- Carries one front wheel of a robotic mower and lets it swivel freely. Heights are from the floor, sideways sizes from the swivel axis.
- Swivel: two bearings of 8 mm bore, at heights 108 to 113 and 145 to 150 mm.
- Wheel: 86 mm across, 44 wide, centred sideways under the swivel axis. Its two 8 mm bearings lie 12 to 17 mm to each side of its middle.
- The wheel must trail the swivel axis by 24 mm and come off to one side for cleaning.
- Both pairs of bearings need a stop at each end.
- Load: 140 N upward at the wheel, when the mower comes down on one corner.
- Wet grass, mud, fertiliser.
- 120,000 needed a year.

The wheel has to slide off sideways, so it is held from one side only. A single 8 mm rod then makes swivel pin, arm and axle, with three bends and no weld. Stainless 304 stands the wet and bends well.

The rod runs down the swivel axis to a height of 94 mm, across and back to a leg 31 mm off centre, down to 43 mm, and in again as the axle. This leaves at least 4 mm over the wheel and 5 mm beside it. The bends have a 12 mm radius, and the last one ends just outside the bearing's stop.

The longest lever is 31 mm: 140 × 31 / 50.3 = 86 MPa, well below the yield strength of 304.

A 2 mm hole under the swivel bearings and one beside the wheel's take cross pins as shoulders. Each hole lies in the rod's neutral plane, where bending stresses it least. Push-on washers hold the free ends, whose edges are chamfered.

The part in build123d (millimetres):

```python
"""Caster spindle."""

from math import radians, tan
from build123d import *

SEAL_Z = 150
CASTER_R = 43
TRAIL = 24
CASTER_ARM = 31
CASTER_ARM_Z = 94
ROD = 8
ROD_BEND = 12
CASTER_BEARING = (8, 10.6, 16, 5)
SWIVEL_BEARINGS_Z = (108, SEAL_Z - 5)
CASTER_BEARING_X = 12
ROD_TOP, ROD_END, CROSS_PIN = SEAL_Z + 4, -20.5, (2, 10)  # a spring pin is the shoulder behind each pair of bearings


def disc(d, at=(0, 0)):
    return Pos(*at) * Face(Wire.make_circle(d / 2))


def grown(face, by):
    bigger = Face(face.outer_wire().offset_2d(by)) if by else face
    return bigger if bigger.normal_at().Z > 0 else -bigger


def prism(face, start, end, draft=0, plane=Plane.XY):
    """The face drawn from one height over the plane to another; it narrows by the draft as it goes."""
    height = abs(end - start)
    if draft < 0:
        return prism(grown(face, height * tan(radians(-draft))), end, start, -draft, plane)
    solid = Solid.extrude_taper(face, (0, 0, height), draft) if draft else Solid.extrude(face, (0, 0, height))
    return plane.offset(start).location * (solid if (end > start) == (solid.center().Z > 0) else solid.mirror(Plane.XY))


def pad(faces, start, end, draft=0, plane=Plane.XY, mode=Mode.ADD):
    add([prism(face, start, end, draft, plane) for face in (faces if isinstance(faces, list) else [faces])], mode=mode)


def pocket(faces, start, end, draft=0, plane=Plane.XY):
    pad(faces, start, end, draft, plane, Mode.SUBTRACT)


def rod_corners():
    return [(0, 0, ROD_TOP), (0, 0, CASTER_ARM_Z), (CASTER_ARM, TRAIL, CASTER_ARM_Z), (CASTER_ARM, TRAIL, CASTER_R), (ROD_END, TRAIL, CASTER_R)]


def pin_seats():
    """Where the cross pins begin, under the swivel's and beside the wheel's bearings; each lies in the rod's neutral plane."""
    d, length = CROSS_PIN
    return [Plane((-length / 2, 0, SWIVEL_BEARINGS_Z[0] - d / 2), (0, 1, 0), (1, 0, 0)), Plane((CASTER_BEARING_X + CASTER_BEARING[3] + d / 2, TRAIL - length / 2, CASTER_R), (0, 0, 1), (0, 1, 0))]


with BuildPart() as spindle:
    with BuildLine():
        FilletPolyline(*rod_corners(), radius=ROD_BEND)
    with BuildSketch(Plane.XY.offset(ROD_TOP)):
        Circle(ROD / 2)
    sweep()
    chamfer([edge for face in spindle.faces().filter_by(GeomType.PLANE) for edge in face.edges()], 0.5)
    for seat in pin_seats():
        pocket(disc(CROSS_PIN[0]), 0, CROSS_PIN[1], plane=seat)

result = spindle.part
```
